End cap for an axis carriage: it closes the end above a moving steel strip and keeps a sliding lid in. It must come off with a screwdriver and refit many times.

Zero is the carriage's end face, on its centre line; z is from the axis's underside. The carriage is 100 wide, its top at z 70. Its end face is that of two ledges, from y ±40 outward and from z 53.5 up; between them it is open, except for the lid at z 66.3 to 69.3. Each side has a pocket at z 63: 23 long from the end, 5.5 high, 2 deep. At its far end, centred 20.25 in, a round catch of 5.4 mm goes 0.8 deeper. A 3 mm hole, 4 deep, is at y 44, z 63, on one side only. The strip is 78 wide; its top lies at about z 52.3 and must not be touched. A metal stop stands 6.7 out; stay behind it. A coloured insert, 88.3 × 7.7 × 3, goes in the front at z 63, with three 2 mm studs at y −30, 6 and 30. 3,000 a year.

Two tongues on the cap snap into the side pockets, so no screws are needed. Each is 1.8 mm thick, with a 0.7 mm barb about 18 mm from the root. Springing over the pocket's floor lifts it 0.6 mm, a strain of 1.5 × 1.8 × 0.6 / 18² = 0.5%. Glass-filled polyamide stands that repeatedly and stays stiff. Each tongue ends 1.2 mm short of its pocket and is bevelled underneath, so a screwdriver can get in.

The body is 6 mm thick, 0.7 behind the metal stop. It arches over the strip at z 56, more than 3 mm clear. Its top, at z 69.6, stays below the payload face.

Upside down, the tongues would still latch. The peg at y 44 then finds no hole and prevents it. The insert's recess takes half the thickness, and its studs are staked through 2.3 mm holes behind.

CAD program (CadQuery, mm):

```python
"""Carriage cap. Arches over the strip; two tongues snap into the carriage's sides. x = 0 is the carriage's end."""

import math
import cadquery as cq

DRAFT = 1
LEAST_DRAFT = 0.6
CARRIAGE_L = 180
CARRIAGE_W = 100
LEDGE_Y, DECK_Z = 40, 53.5  # inner face and underside of the ledges
CAP_T, CAP_TOP, CAP_FACE_Y, CAP_SIDE_X = 6, 69.6, 46.5, 2
CAP_ARCH_Z, CAP_FOOT_Y, CAP_WING_Z = 56, 44.5, 56
PEG_Y = 44
PEG_D = 2.6
PEG_L = 3.5
TONGUE_Z, TONGUE_L, TONGUE_H, TONGUE_T, TONGUE_PLAY = 63, 23, 5.5, 2, 0.1
PRY_GAP = 1.2  # at a tongue's tip, for a screwdriver
BARB = 0.7
BARB_H = 2.6
BARB_L = 2.4
BARB_LAND = 0.8
CATCH_PLAY = 0.2
PRY_BEVEL = 0.8
INSERT_L = 88.6
INSERT_H = 8
INSERT_T = 3
STUD_HOLE = 2.3
STUD_Y = (-30, 6, 30)  # the middle one is off centre, so that an insert goes in only with its gate down
INSERT_GATE_X, WINDOW_L, WINDOW_W = 1, 5, 1.6  # that gate, from the insert's back, and the window under it in the cap


def rounded(corners):
    """A sketch through corners (u, v) or (u, v, radius)."""
    points = [c[:2] for c in corners]
    outline = cq.Sketch().polygon(points + points[:1])
    for u, v, *radius in corners:
        if radius:
            outline = outline.reset().vertices(cq.selectors.NearestToPointSelector((u, v, 0))).fillet(radius[0])
    return outline.reset()


def both_sides(half):
    """The whole outline from its half at u > 0."""
    return half + [(-u, *rest) for u, *rest in reversed(half)]


CATCH_X = CARRIAGE_L / 2 - TONGUE_L + TONGUE_H / 2

side, inner = CARRIAGE_W / 2 - TONGUE_PLAY, CARRIAGE_W / 2 - TONGUE_T + TONGUE_PLAY
plan = [(x, y, *r) for y, x, *r in both_sides([(CAP_FACE_Y, CAP_T, 1.5), (side, CAP_SIDE_X, 1.5), (side, 0)])]
front = both_sides([(LEDGE_Y, CAP_ARCH_Z, 0.5), (LEDGE_Y + 0.3, DECK_Z, 0.5), (CAP_FOOT_Y, DECK_Z, 0.5), (CAP_FOOT_Y + 0.3, CAP_WING_Z, 0.8),
                    (side + 1, CAP_WING_Z), (side + 1, CAP_TOP)])
tip = CATCH_X - CARRIAGE_L / 2
catch = tip + math.sqrt((TONGUE_H - 0.1) ** 2 - BARB_H**2) / 2 - CATCH_PLAY

peg = (
    cq.Workplane("YZ", origin=(1, PEG_Y, TONGUE_Z))
    .circle(PEG_D / 2)
    .extrude(-(PEG_L + 1))
    .faces("<X")
    .chamfer(0.5)
)

# The tongue at y > 0, with its barb and the bevel for the screwdriver
reach, r = TONGUE_L - PRY_GAP, TONGUE_H / 2 - TONGUE_PLAY
barb = [(catch, inner), (catch, inner - BARB), (catch - BARB_LAND, inner - BARB), (catch - BARB_L, inner)]
bevel = [(catch - BARB_L, inner), (PRY_GAP - TONGUE_L, inner + PRY_BEVEL), (-TONGUE_L, inner)]
tongue = (
    cq.Workplane("XZ", origin=(0, inner, TONGUE_Z))
    .moveTo(1, r)
    .lineTo(r - reach, r)
    .threePointArc((-reach, 0), (r - reach, -r))
    .lineTo(1, -r)
    .close()
    .extrude(-(TONGUE_T - 2 * TONGUE_PLAY))
    .union(cq.Workplane("XY", origin=(0, 0, TONGUE_Z)).polyline(barb).close().extrude(BARB_H / 2, both=True))
    .cut(cq.Workplane("XY", origin=(0, 0, TONGUE_Z)).polyline(bevel).close().extrude(TONGUE_H, both=True))
)

cap = (
    cq.Workplane("XY", origin=(0, 0, TONGUE_Z))
    .placeSketch(rounded(plan))
    .extrude(10, taper=LEAST_DRAFT)
    .mirror("XY", (0, 0, TONGUE_Z), union=True)
    .intersect(cq.Workplane("YZ").placeSketch(rounded(front)).extrude(CAP_T, both=True))
)
cap = cap.faces(">Z").edges().filter(lambda e: e.Center().x > 1).fillet(0.7)
cap = cap.union(tongue).union(tongue.mirror("XZ")).union(peg)

pocket = cq.Workplane("YZ", origin=(CAP_T - INSERT_T, 0, TONGUE_Z)).slot2D(INSERT_L, INSERT_H).extrude(CAP_T)
studs = (
    cq.Workplane("YZ", origin=(0, 0, TONGUE_Z))
    .pushPoints([(y, 0) for y in STUD_Y])
    .circle(STUD_HOLE / 2)
    .extrude(CAP_T)
)
# Window up through the arch, for what stands of the insert's gate
window = (
    cq.Workplane("XY", origin=(CAP_T - INSERT_T + INSERT_GATE_X, 0, CAP_ARCH_Z))
    .placeSketch(cq.Sketch().rect(WINDOW_W, WINDOW_L).vertices().fillet(0.5).reset())
    .extrude(TONGUE_Z - CAP_ARCH_Z, taper=DRAFT)
)

result = cap.cut(pocket).cut(studs).cut(window)
```
